- The metal heart of a hand knob that clamps a centrifuge lid. It takes the clamping pull, so that the knob's plastic doesn't.
- Datum: the top of a PTFE washer, 22 mm across with a 10.4 mm hole, on which it turns and presses.
- A 9.94 mm stem rises 12.5 mm above datum. A 4 × 20 mm spring pin crosses it at 5.5 mm.
- The knob is injection moulded round it from 10 mm up, and has its roof at 30 mm. No plastic may reach the stem.
- Loads: 2.7 kN pull from the stem through the pin; 3 N m from the plastic.
- Autoclaved at 121 °C.
- Yearly number: 600, plus 3,000 for sister rotors.

The pin's load decides the foot. It is 22 mm across and 10 mm high, so the 20 mm pin lies wholly inside and bears on 5 mm each side of the stem: 2,700 / (2 × 5 × 4) = 68 MPa, easy for 7075-T6. The foot's flat face also covers almost the whole washer, and its plain skin gives the mould something to shut on.

Above it the bush narrows to 18 mm and is knurled, to take 3 N m from the plastic. A groove 3 mm wide and 1 mm deep keys the plastic against pulling off.

The 10 mm bore is blind, 13 mm deep in a 30 mm length, so molten plastic can't enter from the top. Turning makes all of it from bar; the pin hole is then cross-drilled and the bush anodised.

CAD program (OpenSCAD, mm):

```openscad
// Knob bush.

$fn = 96;

EDGE = 0.5;
FOOT_EDGE = 0.3;
GUIDE_D = 10;
KNOB_H = 33;
KNOB_WALL = 3;

// knurled above its foot
THRUST_R = 11;
THRUST_H = 10;
BUSH_R = 9;
BUSH_L = KNOB_H - KNOB_WALL;
BUSH_DEPTH = 13;

// a groove that keys the plastic
KEY_Z = 14;
KEY_W = 3;
KEY_DEPTH = 1;

CROSS_D = 4;
CROSS_Z = 5.5;

module half_section() {
    difference() {
        polygon([
            [0, BUSH_L],
            [BUSH_R - EDGE, BUSH_L],
            [BUSH_R, BUSH_L - EDGE],
            // fillet above the foot
            for (i = [0 : 12])
                let (a = 180 + 90 * i / 12)
                [BUSH_R + EDGE + EDGE * cos(a), THRUST_H + EDGE + EDGE * sin(a)],
            [THRUST_R, THRUST_H],
            [THRUST_R, FOOT_EDGE],
            [THRUST_R - FOOT_EDGE, 0],
            [GUIDE_D / 2 + FOOT_EDGE, 0],
            [GUIDE_D / 2, FOOT_EDGE],
            [GUIDE_D / 2, BUSH_DEPTH],
            [0, BUSH_DEPTH]
        ]);
        translate([BUSH_R - KEY_DEPTH, KEY_Z])
            square([2 * KEY_DEPTH, KEY_W]);
    }
}

module bush() {
    difference() {
        rotate_extrude()
            half_section();
        translate([0, 0, CROSS_Z])
            rotate([0, 90, 0])
                cylinder(d = CROSS_D, h = 3 * THRUST_R, center = true);
    }
}

bush();
```
